- One sheet of a motor core that is 12.95 mm high; 11,100 sheets a year.
- Datum: the motor's axis, with a tooth along x; millimetres.
- Outside: bonded into an Ø127 aluminium bore.
- Inside: a banded magnet rotor, Ø87, 16 poles, about 0.9 T in the gap, 3,000 rpm.
- Winding: 18 coils, one round each tooth. Each fills 3 × 11 beside its tooth, from 46.4 to 57.4 along it, over 0.25 of insulation. A needle lays the 0.85 wire through the slot's mouth.
- An Ø2.5 pin at r60.2, on a tooth's centre line, clocks the core in the housing.
- Sheets are bonded to each other without welding.
- Peak torque on the whole core is 6 N m.

Eight pole pairs at 3,000 rpm give 400 Hz, so eddy currents decide the thickness: 0.35 mm electrical steel with bonding varnish. At 11,100 sheets a year a progressive die pays.

The bore is 88 mm, which leaves 0.5 mm to the rotor's band. Each tooth collects flux from 15.4 mm of gap. At 0.9 T, a 9 mm tooth then carries about 1.5 T. Half of that flux turns into the ring behind the slot, where 4.2 mm of steel at the thinnest place sees just over 1.6 T. Both stay below saturation. The way from tooth to ring does not: between the slot's corner and the hole behind the tooth it narrows to 3.5 mm, and half the flux, 15.4 × 0.9 / 2 = 6.9 T mm, makes about 2.0 T there. The steel then takes some 50 A per millimetre, but over only about 1.5 mm: 75 A of the magnet's 2,700 A, or about 3% of the flux. The holes stay, at that price.

The slot floor lies 59 mm from the axis, beyond the coil's outer end. The mouth is 2.4 mm wide, enough for the wire and its needle, and the shoes on either side hold the winding in.

The outside is 126.9 mm, to leave room for adhesive. Eighteen 2.6 mm holes, one behind every tooth, align the stack at any tooth position, and one of them takes the pin.

The model, in CadQuery:

```python
"""Stator lamination."""

from math import cos, radians, sin, tan
import cadquery as cq

STACK_PLAY = 0.1
SHEET_T = 0.35
STATOR_D = 127
STATOR_BORE = 88
SLOTS = 18
TOOTH_W, SLOT_MOUTH, SHOE_R, SLOT_FLOOR_R, SLOT_CORNER = 9, 2.4, 45.3, 59, 0.5
STATOR_PIN_R = 60.2
STATOR_PIN_D = 2.5
STACKING_HOLE_D = STATOR_PIN_D + 0.1


def slot_corners(teeth, tooth_w, shoe_r, floor_r, mouth):
    """One side of a slot that lies along x: the mouth's edge, the shoe's root and the floor's corner."""
    half = radians(180 / teeth)
    lip = ((shoe_r - mouth / 2 * sin(half)) / cos(half), mouth / 2)
    root = (shoe_r * cos(half) + tooth_w / 2 * sin(half), shoe_r * sin(half) - tooth_w / 2 * cos(half))
    return [lip, root, (floor_r, floor_r * tan(half) - tooth_w / 2 / cos(half))]


STATOR_SLOT = slot_corners(SLOTS, TOOTH_W, SHOE_R, SLOT_FLOOR_R, SLOT_MOUTH)


def slotted_ring(outside, bore, teeth, side, thickness):
    """A ring with inward teeth, the first along x."""
    side = [(bore / 2 - 1, side[0][1]), *side]
    slot = (
        cq.Workplane("XY")
        .polyline([(x, -y) for x, y in side] + side[::-1])
        .close()
        .extrude(thickness)
        .edges("|Z")
        .edges(">X")
        .fillet(SLOT_CORNER)
    )
    sheet = cq.Workplane("XY").circle(outside / 2).circle(bore / 2).extrude(thickness)
    for k in range(teeth):
        sheet = sheet.cut(slot.rotate((0, 0, 0), (0, 0, 1), (k + 0.5) * 360 / teeth))
    return sheet


sheet = slotted_ring(STATOR_D - STACK_PLAY, STATOR_BORE, SLOTS, STATOR_SLOT, SHEET_T)

result = (
    sheet.faces(">Z")
    .workplane(origin=(0, 0, 0))
    .polarArray(STATOR_PIN_R, 0, 360, SLOTS)  # stacking holes; one takes the pin
    .hole(STACKING_HOLE_D)
)
```
